The hollow lower arm of an industrial handling arm has a round service opening in its side, through which a fitter reaches the cables. It needs a lid.

- Opening: Ø80 mm.
- Round it lies a flat machined face, Ø132 mm, sunk 7 to 8 mm into the casting.
- The face has four M6 threads on a Ø108 mm circle, evenly spaced.
- Dust and oil mist must stay out; there is no pressure inside. Liquid sealant may be used on the face.
- The lid is taken off only for cable work and carries no load beyond a knock or a hand.
- It is visible and has to match the painted arm.
- 400 a year.

Nothing here needs more than a flat disc. It is laser-cut from 3 mm DC01 sheet and powder coated, with no bends and no tooling.

At Ø130 it drops into the machined face with 1 mm to spare all round. It overlaps the opening by 25 mm, a wide band for the screws and the sealant. Neighbouring screws are 108 x sin 45° = 76 mm apart, and 3 mm sheet stays flat over that distance, so the band stays shut between them.

The four screw holes are 6.6 mm, for M6 with normal clearance, and leave 7.7 mm of metal to the edge.

With the screw holes alone, the lid can't be got off for cable work without harm: its top lies about 4 mm below the casting's rim, and no lever gets under it through a 1 mm gap once the sealant holds. So it has two M6 threads through the sheet, opposite each other on the Ø108 circle and midway between the screw holes. They are cut at 5 mm and tapped after coating. Two of the lid's own M6 x 12 screws, turned in there, press on the face and lift it by at least 6 mm, which tears the sealant and brings the lid's top above the rim; the screws are then the handles to take it out by. The sealant goes inside the circle of holes, where over 10 mm of the band is left for it.

The model, in CadQuery:

```python
"""Arm cover."""

import cadquery as cq

CLEARANCE = {3: 3.4, 4: 4.5, 5: 5.5, 6: 6.6, 8: 9, 10: 11, 12: 13.5, 16: 17.5}
SHEET = 3.04
ARM_COVER_D = 130
ARM_COVER_PCD = 108
JACK_DRILL = 5  # two M6 threads that push the lid off its sealant, drawn as cut before tapping

cover = (
    cq.Workplane("XY")
    .circle(ARM_COVER_D / 2)
    .extrude(SHEET)
    .faces(">Z")
    .workplane(origin=(0, 0, SHEET))
    .polarArray(ARM_COVER_PCD / 2, 45, 360, 4)
    .hole(CLEARANCE[6])
    .faces(">Z")
    .workplane(origin=(0, 0, SHEET))
    .polarArray(ARM_COVER_PCD / 2, 0, 360, 2)
    .hole(JACK_DRILL)
)

result = cover
```
